- Job: joins the base of a loader's bucket cylinder to two lugs on the boom.
- Datum: the middle of the pin's length.
- The cylinder's eye is 30 mm wide, with a greased bronze bush for a 25 mm pin.
- The lugs are 20 mm thick, with inner faces 15.5 mm and outer faces 35.5 mm from the middle. Their holes are 25 mm, reamed before welding, so they may be slightly out of line.
- Load: up to 81 kN across the pin, when the cylinder's valve relieves.
- Motion: the eye swings slowly through a small angle.
- It must come out sideways for service, with hand tools.
- Sand and water.
- 40 a year.

Two sections share the 81 kN. With a 24.75 mm shank that is 81 kN / (2 × 481 mm²) = 84 MPa in shear. Bending is worse: if the lugs bear at their middles, the pin sees up to about 490 MPa. That is an upper bound, since real contact moves toward the inner faces, but it rules out plain bar. Hardened shaft steel also resists the bush's wear. This pin is one to inspect after the first season.

The shank is 0.25 mm under the holes, so it enters lugs that welding has pulled a little.

A groove for a standard 25 mm circlip lies 0.6 mm outside each lug, 23.9 mm in diameter and 1.3 mm wide. Both grooves are beyond the loaded length and don't weaken it. With 4.2 mm left outside each groove the pin is 83.2 mm long. Take off one circlip and it pushes out.

CAD program (build123d, mm):

```python
"""Tilt pin."""

import math
from build123d import *

CYLINDER_PIN = 25
EYE_W = 30
LUG_T = 12
LUG_PLAY = 0.25  # off the pins, as each pair of lugs is welded in a jig
LUG_Y = EYE_W / 2 + 0.5 + LUG_T / 2
TILT_LUG_T = 20


def polar(at, length, angle):
    return (at[0] + length * math.cos(math.radians(angle)), at[1] + length * math.sin(math.radians(angle)))


def heading(a, b):
    return math.degrees(math.atan2(b[1] - a[1], b[0] - a[0]))


def tangents(discs):
    """Start, end and heading of the straight from each disc (x, y, r) to the next, anticlockwise."""
    runs = []
    for a, b in zip(discs, discs[1:] + discs[:1]):
        way = heading(a, b) + math.degrees(math.asin((a[2] - b[2]) / math.dist(a[:2], b[:2])))
        runs.append((polar(a, a[2], way - 90), polar(b, b[2], way - 90), way))
    return runs


def wrapped(*discs):
    """The outline drawn taut round discs (x, y, r), anticlockwise: a negative r is a hollow, none a corner."""
    discs = [(*disc, 0)[:3] for disc in discs]
    runs, edges = tangents(discs), []
    for disc, (_, arrives, way_in), (leaves, end, way_out) in zip(discs, runs[-1:] + runs, runs):
        if disc[2]:
            sweep = (way_out - way_in) % 360 if disc[2] > 0 else -((way_in - way_out) % 360)
            edges.append(Edge.make_three_point_arc(arrives, polar(disc, disc[2], way_in + sweep / 2 - 90), leaves))
        edges.append(Edge.make_line(leaves, end))
    return Face(Wire(edges))


def bend_angle(before, at, after):
    return (heading(at, after) - heading(before, at) + 180) % 360 - 180


def outline(*points):
    """A polygon (x, y) whose corners with a third number are rounded to that radius."""
    if sum(a[0] * b[1] - a[1] * b[0] for a, b in zip(points, points[1:] + points[:1])) < 0:
        points = points[::-1]
    discs = []
    for before, at, after in zip(points[-1:] + points, points, points[1:] + points[:1]):
        turn = bend_angle(before, at, after)
        radius = math.copysign((*at, 0)[2], turn)
        discs.append((*polar(at, radius / math.cos(math.radians(turn / 2)), heading(before, at) + turn / 2 + 90), radius))
    return wrapped(*discs)


def turned(*points):
    """Half the section of a round piece, from corners (diameter, z); a third number chamfers the corner."""
    flat, corners = [(p[0] / 2, p[1]) for p in points], []
    for point, before, at, after in zip(points, flat[-1:] + flat, flat, flat[1:] + flat[:1]):
        corners += [polar(at, point[2], heading(at, to)) for to in (before, after)] if len(point) > 2 else [at]
    return Plane.XZ * outline(*corners)


def mirrored_ends(*points):
    """The corners of a round piece whose two ends are alike, from those of one end."""
    return (*points, *[(p[0], -p[1], *p[2:]) for p in points[::-1]])


CLIP_Z, CLIP_END, CLIP_GROOVE_D, CLIP_GROOVE_W = LUG_Y + LUG_T / 2 + 0.6, 5.5, 23.9, 1.3
TILT_CLIP_Z = CLIP_Z + TILT_LUG_T - LUG_T
clip = TILT_CLIP_Z

shank, end, wall = CYLINDER_PIN - LUG_PLAY, clip + CLIP_END, clip + CLIP_GROOVE_W
with BuildPart() as pin:
    revolve(turned(*mirrored_ends((0, end), (shank, end, 1), (shank, wall), (CLIP_GROOVE_D, wall), (CLIP_GROOVE_D, clip), (shank, clip))), Axis.Z)

result = pin.part
```
